Each leg of a thin plastic film ends in a tab that has to be fixed flat to a rigid block, yet come off again when the film wears out. Design what holds it.

Take the tab's top edge as zero and measure downward. The tab is 10 mm long, 10 mm wide and 0.12 mm thick, with a 2.6 mm square hole centred at 6 mm. It lies in a recess 10.4 mm wide and 0.6 mm deep, and must not stand out of it. A 2.3 mm square bump on the recess floor passes through the hole and takes the push along the leg. Above zero the leg bends; we want the top of the tab to bend with it, as a hard edge there stiffens the whole spring.

The leg's drive can pull at the tab with 0.48 mN·m. We make five robots a year with three legs each, so 15.

The bump already takes the push, so this part only has to keep the tab from lifting. Double-sided polyester tape does that and can be peeled off with the old film. At 0.2 mm it puts the film's outer face 0.32 mm above the recess floor, well below the rim.

The tape starts 3 mm down from the tab's top edge, which leaves that length free to bend. From there it runs 6.8 mm, and it is 9.6 mm wide. The 0.2 mm margin at the sides and bottom keeps adhesive from creeping out.

A 2.6 mm square hole matches the one in the tab. It leaves 1.7 mm of tape above the hole and 2.5 mm below it, so the film is held on all sides. The drive's 0.48 N·mm, over a section modulus of 9.6 × 6.8²/6 = 74 mm³, gives under 0.01 MPa at the tape's upper edge if the tab stayed stiff. The thin tab bends, so the tape's upper edge takes more, and that needs a pull test.

The model, in CadQuery:

```python
"""Tab tape. The origin is the middle of the tab's upper edge."""

import cadquery as cq

BUMP_DROP = 6
LEG_W = 10
TAB_L, TAB_HOLE_W = 10, 2.6
TAB_FREE_L = 3  # a tab is taped only round its bump; above that it bends with its leg
TAPE_T, TAPE_MARGIN = 0.2, 0.2

tape_l = TAB_L - TAB_FREE_L - TAPE_MARGIN

result = (
    cq.Workplane("XY")
    .center(TAB_FREE_L + tape_l / 2, 0)
    .rect(tape_l, LEG_W - 2 * TAPE_MARGIN)
    .center(BUMP_DROP - TAB_FREE_L - tape_l / 2, 0)
    .rect(TAB_HOLE_W, TAB_HOLE_W)
    .extrude(TAPE_T)
)
```
